One finger of a robot's gripper needs a jaw that holds a fry basket by a metal block on its handle. Datum: the gripper's underside at the finger's centre; the gripping plane is the block's side face.

- The finger is 16 mm wide and stands 4 mm out of the gripping plane, from 1 to 33 mm below the datum. It has M4 threads at 10 and 28 mm.
- The block's face is 24 × 50 mm, centred 61 mm below the datum and 14 mm to one side. From it stands a key with round ends, 12 wide, 30 tall and 6 high, its outer edge chamfered by 1.5 mm.
- The basket's rim passes 89 mm below the datum.
- The gripper squeezes with 400 N. The basket adds up to 2.9 Nm of twist to this jaw.
- The key may arrive 2 mm out of place.
- The block gets hot from a basket out of 180 °C oil; everything is greasy.
- 300 a year.

Heat decides the material. Acetal would soften on a block that comes from 180 °C oil; PPSU stays stiff there and withstands grease and washing. At 300 a year I mill it from 20 mm plate, on both sides, rather than pay for a mould.

A 26 mm stem covers the finger and widens to a paddle of 51 × 56 mm over the block. The finger lies in a channel 4 mm deep and 16.04 wide, so the channel takes the twist and the two screws only clamp. Their heads sit in wells over large washers, which spread the load on the plastic. The wells are 8 mm deep and leave 6 mm under the 1 mm washers, so M4 × 16 screws reach 9 mm into the finger.

The key's pocket is 12.2 × 30.2 mm and 6.5 deep, so the faces meet before the key touches bottom. A 1.5 mm lead-in guides it: with the key's own chamfer and 0.1 mm of play it catches a key up to 3.1 mm out of place, and 2 mm is asked.

At the lower screw the corner's radius has already widened the stem to 30 mm. In a jaw 14 mm thick the channel, the well and the hole would leave a section modulus of 520 mm³, so 400 N on a 33 mm lever would give 13,200 / 520 mm³ = 25 MPa, over a third of PPSU's cold strength of 70 MPa. That is too much for a jaw that works hot and is loaded anew with every basket. So it is 18 mm thick, which leaves 900 mm³ and gives 13,200 / 900 mm³ = 15 MPa, about a fifth. A first one should still be cycled on a hot block before the rest are milled. The jaw ends 85 mm down, clear of the rim.

The part in FreeCAD (millimetres):

```python
"""Right jaw. Z points up and Y outward from the gripper's middle; the brief's datum is at Z = -74, and the gripping plane at Y = 30."""

import FreeCAD as App
import Part
from FreeCAD import Vector

FIT = 0.02
CLEAR = {2.5: 2.9, 3: 3.4, 4: 4.5, 5: 5.5, 6: 6.6, 8: 9}
ADAPTER = (96, 84, 8)
GRIPPER = (88, 78, 54)
GUIDE = (44, 84, 12)
GUIDE_Z = -ADAPTER[2] - GRIPPER[2] - GUIDE[2]
FINGER = (16, 8, 33)
FINGER_SEAT = 4
JAW_T, JAW_STEM, JAW_PADDLE, JAW_LENGTH, JAW_CORNER, JAW_EDGE = 18, 26, (51, 56), 84, 8, 1
JAW_KEY = 6
KEY_PLAY = 0.2
KEY_LEAD_IN = 1.5
JAW_WELL = (12.5, 8)  # leaves 6 mm between washer and finger, for M4 x 16 screws
JAW_SCREWS = (GUIDE_Z - 10, GUIDE_Z - 28)
BLOCK = (24, 60, 50)
BLOCK_X = -14
BLOCK_Z = -135
BLOCK_KEY = (12, 30)


def jaw_screws(side):
    return [Vector(0, side * (BLOCK[1] / 2 + JAW_T - JAW_WELL[1]), z) for z in JAW_SCREWS]


def edges_along_y(shape):
    return [e for e in shape.Edges if e.BoundBox.YLength > 1]


def finger_seat():
    """The channel in a jaw that keys it to its finger, open at the top."""
    width = FINGER[0] + 2 * FIT
    corner = Vector(-width / 2, BLOCK[1] / 2, GUIDE_Z - FINGER[2] - 4.5)
    seat = Part.makeBox(width, FINGER_SEAT, FINGER[2] + 10, corner)
    return seat.makeFillet(4.5, edges_along_y(seat))


def jaw_blank():
    """The jaw's outline, drawn in X and Z of the gripper, at full thickness."""
    top, front = GUIDE_Z - 1, JAW_STEM / 2
    bottom, back = top - JAW_LENGTH, front - JAW_PADDLE[0]
    points = [(front, top), (-front, top), (-front, bottom + JAW_PADDLE[1]), (back, bottom + JAW_PADDLE[1]), (back, bottom), (front, bottom)]
    outline = Part.makePolygon([Vector(x, BLOCK[1] / 2, z) for x, z in points + points[:1]])
    blank = Part.Face(outline).extrude(Vector(0, JAW_T, 0))
    return blank.makeFillet(JAW_CORNER, [e for e in edges_along_y(blank) if e.CenterOfMass.z < top - 1])


def key_outline(play=0):
    """The key on each side of the grip block, in X and Z of the gripper."""
    r = (BLOCK_KEY[0] + play) / 2
    h = (BLOCK_KEY[1] + play) / 2 - r

    def at(x, z):
        return Vector(BLOCK_X + x, BLOCK[1] / 2, BLOCK_Z + z)

    return Part.Face(Part.Wire([
        Part.LineSegment(at(r, -h), at(r, h)).toShape(),
        Part.Arc(at(r, h), at(0, h + r), at(-r, h)).toShape(),
        Part.LineSegment(at(-r, h), at(-r, -h)).toShape(),
        Part.Arc(at(-r, -h), at(0, -h - r), at(r, -h)).toShape(),
    ]))


side = 1

inner = BLOCK[1] / 2
outward = Vector(0, 1, 0)

jaw = jaw_blank()
jaw = jaw.makeChamfer(JAW_EDGE, [e for e in jaw.Edges if abs(e.CenterOfMass.y - inner - JAW_T) < 0.001])

jaw = jaw.cut(key_outline(KEY_PLAY).extrude(outward * (JAW_KEY + 0.5)))
key_rim = [
    e for e in jaw.Edges
    if abs(e.CenterOfMass.y - inner) < 0.001
    and abs(e.CenterOfMass.x - BLOCK_X) < BLOCK_KEY[0] / 2 + 1
    and abs(e.CenterOfMass.z - BLOCK_Z) < BLOCK_KEY[1] / 2 + 1
]
jaw = jaw.makeChamfer(KEY_LEAD_IN, key_rim)

jaw = jaw.cut(finger_seat())
for p in jaw_screws(1):
    jaw = jaw.cut(Part.makeCylinder(CLEAR[4] / 2, JAW_T, Vector(p.x, inner, p.z), outward))
    jaw = jaw.cut(Part.makeCylinder(JAW_WELL[0] / 2, JAW_WELL[1], p, outward))
if side < 0:
    jaw = jaw.mirror(Vector(0, 0, 0), outward)

result = jaw
Part.show(result)
```
